Please design the outer shell of the cupboard that carries the left end of a laboratory robot's table. Sixty a year.

Datum: x runs outward from the posts' outer faces, y from the middle of the depth, z from the floor.
- Floor plate and cap plate, 6 mm thick: x 2 to 260, y ±290, corner radius 20. They lie at z 40 to 46 and 841 to 847; the table top rests at 847.
- Two 30 mm square posts: y 225 to 255 on both sides, z 80 to 847. The side between them is closed by another part.
- Door, 2 mm thick, outer face at x 262: y -193 to 190, z 72 to 693. A 4.4 mm hinge knuckle stands at y 192.5. The latch bolt rises behind the shell to z 700.
- Table rim: inner faces at x 268 and y ±298.

A levelling foot at x 210, y ±245 may push up with 1,600 N. The outside is wiped with ethanol.

The shell joins floor, cap and posts, and frames the door. One laser-cut blank of 2 mm steel DC01, bent at four corners, does this without a seam on the visible faces. It is welded, then powder-coated.

It is 262 mm wide, 584 mm deep and 807 mm high, which leaves 6 mm to the table rim. The inside radius of 18 mm is smaller than the plates' 20 mm, so their corners go in. Two 52 mm lips turn in and lap the posts by 15 mm, where they are welded.

The door opening is 390 x 625 mm. It leaves 2 mm around the door, but 5 mm on the hinge side for the knuckle. Its upper edge at 695 mm gives the latch bolt 5 mm to hold behind.

Beside the opening 97 mm of wall remains. If that strip alone took the foot's load, it would see 1,600 / (97 x 2) = 8 MPa, and the bent corner stiffens it against buckling, so 2 mm is enough.

The model, in CadQuery:

```python
"""Left pedestal.

x runs outward from the middle of the table: the posts' outer faces,
the brief's x 0, are at x = 680 here. y and z are as in the brief.
"""

import cadquery as cq

SKIN = 2
PLATE = 3

TABLE_H = 850
UNDER = TABLE_H - PLATE
PED_IN = 680
PED_OUT = 942
PED_Y = 292
PED_Z = 40
PED_R = 18
POST_Y = 240
HATCH_Y = 195
HATCH_Z = (70, 695)


def pedestal():
    # PED_R is the inside radius of the bends
    return (
        cq.Workplane("XY", origin=((PED_IN + PED_OUT) / 2, 0, PED_Z))
        .rect(PED_OUT - PED_IN, 2 * PED_Y)
        .extrude(UNDER - PED_Z)
        .edges("|Z")
        .fillet(PED_R + SKIN)
        .faces("|Z")
        .shell(-SKIN)
    )


# Full-height opening between the two inner flanges
opening = (
    cq.Workplane("XY", origin=(PED_IN, 0, PED_Z))
    .rect(10, 2 * POST_Y)
    .extrude(UNDER - PED_Z)
)

hatch = (
    cq.Workplane("XY", origin=(PED_OUT, 0, HATCH_Z[0]))
    .rect(10, 2 * HATCH_Y)
    .extrude(HATCH_Z[1] - HATCH_Z[0])
)

result = pedestal().cut(opening).cut(hatch)
```
